This part is the pressure body of an underwater inspection vehicle: 1.0 MPa outside, air inside, salt water at 0 to 40 °C. Measure from its front end and its axis, with angles clockwise from the top as seen from the front.

A dome closes the front and a flange the rear, 700 mm apart, both 300 mm across outside where they meet the tube; the flange's rim is 320. Six thruster stubs enter at 90° and 270°, 40, 172 and 660 mm back: shank 29.8 mm, foot 49.8. A tether boss enters at 338°, 370 back: 31.8 and 39.8. Two lamp-lead bosses enter at 147° and 213°, 262 back: 23.8 and 29.8. Every foot is flat and must seat squarely 147.8 mm from the axis. A sealed compass turret, 130 mm across and hollowed to fit the round tube, is welded on at the top, 615 back. Its sensor lead passes into the tube in a 14 mm grommet, which only guards the lead: the turret keeps the sea out.

All joints are permanent and watertight. Keep 280 mm clear inside for electronics. Ten a year.

Outside pressure makes buckling the question, not strength. With a 6 mm wall the hoop stress is only 1.0 × 300 / 12 = 25 MPa, and the tube buckles at about 2.6E(t/D)^2.5 / (L/D − 0.45√(t/D)) = 4.5 MPa. At 4 mm that falls to 1.6 MPa, too close with ten holes in the wall. The bore is then 288 mm, more than the 280 asked for.

I saw it from 6061-T6 tube, which is light, stands sea water under paint and can be welded tight to its neighbours.

The holes are 30, 32 and 24 mm, 0.2 over the shanks. A flat foot would rock on a round tube, so each boss gets a spot face 2.2 mm deep. Across the largest, 50 mm wide, the surface falls away by 2.1 mm, so even that face is a full circle. The grommet's hole is a plain 14 mm.

The part in build123d (millimetres):

```python
"""Hull tube."""

from build123d import *

HULL_D = 300
HULL_R = HULL_D / 2
HULL_WALL, TUBE_L = 6, 700
SPOT_R = 147.8  # the spot faces that stubs and bosses stand on, from the axis
TETHER_ANGLE = -22
TETHER_Y = 370
TETHER_BOSS_D = 40
TETHER_SHANK = 32
LEAD_ANGLE = 147
LEAD_Y = 262
LEAD_BOSS_D = 30
LEAD_SHANK = 24
TURRET_Y = 615
TURRET_WAY = 14
LIFT_Y = (40, 660)
DRIVE_Y = 172
STUB_FOOT_D = 50
STUB_SHANK = 30
CUT = Mode.SUBTRACT


def on_wall(angle, y, radius):
    """A place on the hull, z outward: the angle runs from the top toward +x."""
    return Pos(0, y, 0) * Rot(0, angle, 0) * Pos(0, 0, radius)


SIDES = (-1, 1)
STATIONS = [(side, y) for y in (LIFT_Y[0], DRIVE_Y, LIFT_Y[1]) for side in SIDES]
WALL_HOLES = [*[(90 * side, y, STUB_SHANK, STUB_FOOT_D) for side, y in STATIONS], (TETHER_ANGLE, TETHER_Y, TETHER_SHANK, TETHER_BOSS_D),
              *[(side * LEAD_ANGLE, LEAD_Y, LEAD_SHANK, LEAD_BOSS_D) for side in SIDES], (0, TURRET_Y, TURRET_WAY, 0)]  # angle, place, hole, spot face

with BuildPart() as tube:
    with BuildSketch(Plane.XZ):
        Circle(HULL_R)
        Circle(HULL_R - HULL_WALL, mode=CUT)
    extrude(amount=-TUBE_L)
    for angle, y, d, spot in WALL_HOLES:
        with Locations(on_wall(angle, y, HULL_R)):
            Hole(d / 2, 2 * HULL_WALL)
            if spot:
                Hole(spot / 2, HULL_R - SPOT_R)

result = tube.part
```
